A welding torch hangs on a flat arm, and this part joins that arm to the carriage of a linear rail. The datum is the arm's front face, z = 0, with y along the travel. The carriage's face stands upright at x = 0, centred at y = 0 and z = 10.5. It has four M3 threads at y = ±8 and z = 3 and 18, usable to 3 mm depth.

A drive nut sits on top at z = 22 and reaches from x = −7 to 0 and from y = −3 to 26. Its underside has two M3 threads, 5.6 mm deep, at x = −3.5 and y = 0 and 16. The torch's axis is 59.5 mm to the −x side and up to 102 mm in front of the arm. It may press on the pipe with 120 N along y, or be struck with 120 N along z. The torch must return to place after dismantling. Spatter and heat reach the part. 150 are built each year.

Torch position depends on this joint, so I mill the bracket from solid 6061, with carriage face and arm face cut square.

An upright plate 7 mm thick and 22 mm high lies on the carriage. Four M3 screws clamp 3.3 mm of it, so 6 mm screws stay within the 3 mm of thread. The two screws nearest the arm sit in open notches, since their heads reach the plate's edge.

Along the travel the base is 61 mm long, because 120 N pressing 102 mm out gives 12.2 N m. Beyond the plate it becomes a foot 8 mm high and 10 mm wide. An M4 thread in the middle of that width resists an axial blow, which tips the joint across its narrow side. Two more screws pass right through the plate from the arm into the nut, so they clamp all three pieces. Two 3 mm dowels, 23 mm apart, restore the arm's position on the bracket.

The M3 screws alone don't restore the bracket's position on the carriage. Its 3.4 mm holes would let it turn by 1° either way, which moves the torch by 1.7 mm. The arm reaches 2 mm under the carriage and clears its edge by 0.5 mm, so a lip on the bracket fills that gap, 24 mm long and 1.5 mm wide, and the arm backs it. The carriage is pressed against the lip while the four screws are tightened. An error of 0.02 mm over the lip's length then moves the torch by 0.08 mm. The lip's inner corner is milled no rounder than 0.2 mm, to clear the carriage's broken edge. Along the travel the holes still leave 0.2 mm either way, which the drive takes up when it sets the torch's distance from the pipe.

The part in build123d (millimetres):

```python
"""Arm bracket. Stands between runner and arm, which it holds over 45 mm by three screws and two dowels.

The brief's origin lies at (59.5, -18, 8) here; the axes point the same way. The runner is the rail's carriage, and the arc block is the drive nut.
"""

from build123d import *

def on(z, spots):
    return [(x, y, z) for x, y in spots]


LEFT = (-1, 0, 0)
FRONT = (0, 0, 1)
REAR = (0, 0, -1)
PITCH = {2.5: 0.45, 3: 0.5, 4: 0.7, 5: 0.8, 6: 1, 8: 1.25}
CLEAR = {2.5: 2.9, 3: 3.4, 4: 4.5, 5: 5.5}
COUNTERBORE = {2.5: 5, 3: 6, 4: 8, 5: 10}
LEAD_IN = 0.3
PRESS = 0.03
DOWEL_SEAT = 4
STROKE = 32
RAIL_H = 10
RUNNER_W = 20
RUNNER_HOLES = [(x, y) for x in (-8, 8) for y in (-7.5, 7.5)]
RUNNER_GRIP = 3.3
ARC_MID = -2
ARC_RAIL = (69.5, 18.5)
ARC_RUNNER = ARC_MID - STROKE / 2
RUNNER_TOP = ARC_RAIL[1] + RUNNER_W / 2 + 0.5
ARC_BLOCK_X = (52.5, ARC_RAIL[0] - RAIL_H)
ARC_BLOCK_Y = (-21, 8)
BRACKET_Y, BRACKET_H, BRACKET_FOOT_X, BRACKET_FOOT_H = (-30, 31), RUNNER_TOP + 1, 49.5, 16
ARC_BLOCK_SCREWS = [(56, ARC_RUNNER), (56, -2)]
BRACKET_SCREW = (54.5, 18.5)
BRACKET_DOWELS = [(56, 4.5), (54.5, 27.5)]
BRACKET_LIP = 1.5  # how far it reaches under the runner's edge
ARM_FRONT = 8


def facing(point, out):
    """The place of a hole or screw whose mouth is at point and looks along out."""
    return Location(Plane(origin=point, z_dir=out))


def outline(*corners):
    """A face through corners (x, y), rounded where a third number gives a radius."""
    if sum(a[0] * b[1] - b[0] * a[1] for a, b in zip(corners, corners[1:] + corners[:1])) < 0:
        corners = corners[::-1]
    face = Face(Wire.make_polygon([c[:2] for c in corners]))
    for x, y, r in (c for c in corners if len(c) == 3):
        face = face.fillet_2d(r, [face.vertices().sort_by_distance((x, y, 0))[0]])
    return face


def layer(face, z0, z1, mode=Mode.ADD, plane=Plane.XY):
    extrude(plane.offset(z0) * face, amount=z1 - z0, dir=plane.z_dir, mode=mode)


def block(x, y, z, mode=Mode.ADD):
    with Locations((sum(x) / 2, sum(y) / 2, sum(z) / 2)):
        Box(abs(x[1] - x[0]), abs(y[1] - y[0]), abs(z[1] - z[0]), mode=mode)


def hole(points, out, *steps):
    """Holes whose wall runs through the steps (diameter, depth)."""
    wall = [(0, 0), *[(d / 2, -z) for d, z in steps], (0, -steps[-1][1])]
    cutter = Solid.revolve(Plane.XZ * outline(*wall), 360, Axis.Z)
    add([facing(p, out) * cutter for p in points], mode=Mode.SUBTRACT)


def drill(points, out, d, depth):
    hole(points, out, (d, 0), (d, depth))


def seat(points, out, d, depth):
    """A reamed or bored hole with a lead-in."""
    hole(points, out, (d + 2 * LEAD_IN, 0), (d, LEAD_IN), (d, depth))


def tap(points, out, d, depth, pitches=3):
    """A blind thread, drilled some pitches deeper."""
    core, deep = d - PITCH[d], depth + pitches * PITCH[d]
    hole(points, out, (d, 0), (d, depth), (core, depth), (core, deep))


def counterbore(points, out, d, sink, depth):
    hole(points, out, (COUNTERBORE[d], 0), (COUNTERBORE[d], sink), (CLEAR[d], sink), (CLEAR[d], depth))


def open_slot(x, y, width, reach):
    """A slot that is round about (x, y) and runs out along Y."""
    return Pos(x, y + reach / 2) * Rot(0, 0, 90) * outline(*[(a * (abs(reach) + width) / 2, b * width / 2, width / 2 - 0.01) for a, b in ((-1, -1), (1, -1), (1, 1), (-1, 1))])


(x0, x1), (y0, y1), knee = ARC_BLOCK_X, BRACKET_Y, ARC_BLOCK_Y[1]
with BuildPart() as bracket:
    block((x0, x1), (y0, knee), (ARM_FRONT, BRACKET_H))
    layer(outline((x0, knee), (x1, knee), (x1, y1, 1), (BRACKET_FOOT_X, y1, 3), (BRACKET_FOOT_X, knee + 6, 3)), ARM_FRONT, BRACKET_FOOT_H)
    block((x1, x1 + BRACKET_LIP), (y0, 2 * ARC_RUNNER - y0), (ARM_FRONT, ARC_RAIL[1] - RUNNER_W / 2))  # this lip squares the bracket to the runner
    counterbore([(x0, ARC_RUNNER + a, ARC_RAIL[1] + b) for a, b in RUNNER_HOLES], LEFT, 3, x1 - x0 - RUNNER_GRIP, x1 - x0)
    for a, b in RUNNER_HOLES[::2]:  # the rear screws' heads lie in notches
        layer(open_slot(ARC_RUNNER + a, ARC_RAIL[1] + b, 6.4, -10), x0, x1 - RUNNER_GRIP, Mode.SUBTRACT, Plane.YZ)
    drill(on(BRACKET_H, ARC_BLOCK_SCREWS), FRONT, 3.2, BRACKET_H - ARM_FRONT)
    tap(on(ARM_FRONT, [BRACKET_SCREW]), REAR, 4, 6, 1.6)
    seat(on(ARM_FRONT, BRACKET_DOWELS), REAR, 3 - PRESS, DOWEL_SEAT)

result = bracket.part
```
